A robot speaks through a 16 mm hole in its chest cover, and the hole needs a neat screen that keeps fingertips and pens out.

- The hole is in the middle of a recess with a flat floor, 72.4 x 24.4 mm with fully round ends. The walls of the recess slope outward.
- The 8 W speaker sits inside the chest, away from the hole, so the screen carries no load but an occasional poke.
- The chest cover is made of PC-ABS.
- Nothing behind the floor is free for screws.
- The only two screws that hold the chest cover lie in wells that open in this floor, 24 mm to the left and right of the hole's middle. Each mouth is about 7.6 mm wide. The screen hides them, and has to come out when the cover does.
- 1,000 a year, at very low cost.

This is a flat part with no load, so a mould would be wasted on it. I cut it by laser from 2.5 mm ABS sheet, which bonds well to the PC-ABS of the chest. Glue also answers the lack of room for screws. It must be a soft one, because the screen lies over the two screws of the chest cover: a small dot of neutral-cure silicone at each round end, clear of the wells. To reach the screws, pull the screen out with a wire hook through a slot.

The outline is 72 x 24 mm with round ends, 0.2 mm smaller all round than the recess floor, so it drops in and centres itself. Three slots, each 30 x 2.5 mm, lie 5 mm apart across the middle. A fingertip can't enter 2.5 mm. About half of the 16 mm hole stays open behind them. The slots run past the hole on both sides, so the screen looks even from the front and its exact position doesn't matter.

CAD program (build123d, mm):

```python
"""Chest grille.

Drawn in its place on the torso, with the origin in the middle of the torso's underside: x forward, y to the left, z up. The recess floor is at x = 130, and the middle of the hole at y = 0, z = 262.
"""

import math
from build123d import *

X, Y, Z = Vector(1, 0, 0), Vector(0, 1, 0), Vector(0, 0, 1)
FAR = 900  # beyond every piece
WALL = 2.5


def outline(*corners):
    """A face through corners (u, v), or (u, v, radius) where the corner is rounded."""
    points, runs = [Vector(*c[:2]) for c in corners], []
    for k, (corner, p) in enumerate(zip(corners, points)):
        if len(corner) == 2:
            runs.append((p, None, p))
            continue
        a, b = (points[k - 1] - p).normalized(), (points[(k + 1) % len(points)] - p).normalized()
        half, r = math.acos(a.dot(b)) / 2, corner[2]
        leg = r / math.tan(half)
        runs.append((p + a * leg, p + (a + b).normalized() * (r / math.sin(half) - r), p + b * leg))
    return closed(runs)


def closed(runs):
    """A face from arcs (start, middle, end), joined by lines."""
    edges = []
    for (first, middle, last), (following, _, _) in zip(runs, runs[1:] + runs[:1]):
        if middle is not None:
            edges.append(Edge.make_three_point_arc(first, middle, last))
        if (following - last).length > 1e-6:
            edges.append(Edge.make_line(last, following))
    return Face(Wire(edges))


def oblong(u, v, wide, high, r=None):
    """A rectangle about (u, v) with corners of radius r; without r its ends are round."""
    radius = (min(wide, high) / 2,) if r is None else (r,) if r else ()
    return outline(*((u + a * wide / 2, v + b * high / 2, *radius) for a, b in ((1, -1), (1, 1), (-1, 1), (-1, -1))))


def on(axis, at, face):
    """The face laid across an axis: (u, v) is (y, z) across x, (x, z) across y and (x, y) across z."""
    return {"x": Plane.YZ.offset(at), "y": Plane.XZ.offset(-at), "z": Plane.XY.offset(at)}[axis] * face


def pad(face, axis, a, b, mode=Mode.ADD):
    """Extrudes a sketch from a to b along an axis."""
    extrude(on(axis, min(a, b), face), abs(b - a), dir={"x": X, "y": Y, "z": Z}[axis], mode=mode)


def pocket(face, axis, a=-FAR, b=FAR):
    pad(face, axis, a, b, Mode.SUBTRACT)


CHEST_WINDOW, CHEST_FLOOR = (0, 262, 72, 24, 12), 130

with BuildPart() as grille:
    pad(oblong(*CHEST_WINDOW), "x", CHEST_FLOOR, CHEST_FLOOR + WALL)
    for z in (-5, 0, 5):
        pocket(oblong(0, CHEST_WINDOW[1] + z, 30, 2.5), "x")

result = grille.part
```
